The spray sleeve of the cannon is pushed and pulled by an actuator rod that runs alongside it. I need the small piece that links them.

All distances are from the nozzle's axis. The sleeve, stainless 304, has a flat spot face 12.2 across at 39.5 mm, and the piece may be welded there. The rod is 19 across, parallel to the nozzle, with its axis at 64 mm. An M6 x 30 bolt with a 1.6 mm washer comes through the rod from outside, toward the nozzle, and must hold it firmly. The force is up to 250 N along the rod, in both directions. It gets wet and salty. One per cannon, so 1,000 a year.

The gap between spot face and rod is 64 − 9.5 − 39.5 = 15 mm, and that is the post's length. It is turned from 304 bar, the sleeve's own material, so it welds without trouble.

The foot is 12 across and drops into the 12.2 spot face, which locates it for welding. Above the foot it tapers to 10, which leaves room for the weld.

An M6 thread runs right through. After the rod and washer the bolt has 30 − 19 − 1.6 = 9.4 mm left to engage, over one and a half diameters.

The rod bends the post like a cantilever. Just above the taper the moment is 250 × 22.5 mm = 5.6 N m, on 85 mm³ of section: 66 MPa, well below the yield of 304.

The part in CadQuery (millimetres):

```python
"""Sleeve post. z = 0 is the foot's underside on the spot face, 39.5 from the nozzle's axis; +z runs out to the rod."""

import cadquery as cq

ROTOR_TOP = 107.5
FLANGE_T = 4
OUTLET_FLANGE_T = 6
FOOT_R = 77.5
ELBOW_R = 71
TILT_X = FLANGE_T - FOOT_R  # this, ELBOW_X and NOZZLE_X are places in the whole cannon, and cancel out of the post's length
ELBOW_X = TILT_X + ROTOR_TOP + OUTLET_FLANGE_T
NOZZLE_X = ELBOW_X + ELBOW_R
POST_D = 10
POST_FOOT_D = 12
POST_SEAT = 39.5
ACTUATOR_X = NOZZLE_X + 64
ROD_D = 19

POST_L = ACTUATOR_X - NOZZLE_X - POST_SEAT - ROD_D / 2
POST_OUT = [
    (POST_FOOT_D / 2, 0),
    (POST_FOOT_D / 2, 0.8),
    (POST_D / 2, 2),
    (POST_D / 2, POST_L - 0.3),
    (POST_D / 2 - 0.3, POST_L),
]
POST_IN = [(6 / 2, 0), (6 / 2, POST_L)]

post = (
    cq.Workplane("XZ")
    .polyline(POST_OUT + POST_IN[::-1])
    .close()
    .revolve(360, (0, 0, 0), (0, 1, 0))
)

result = post
```
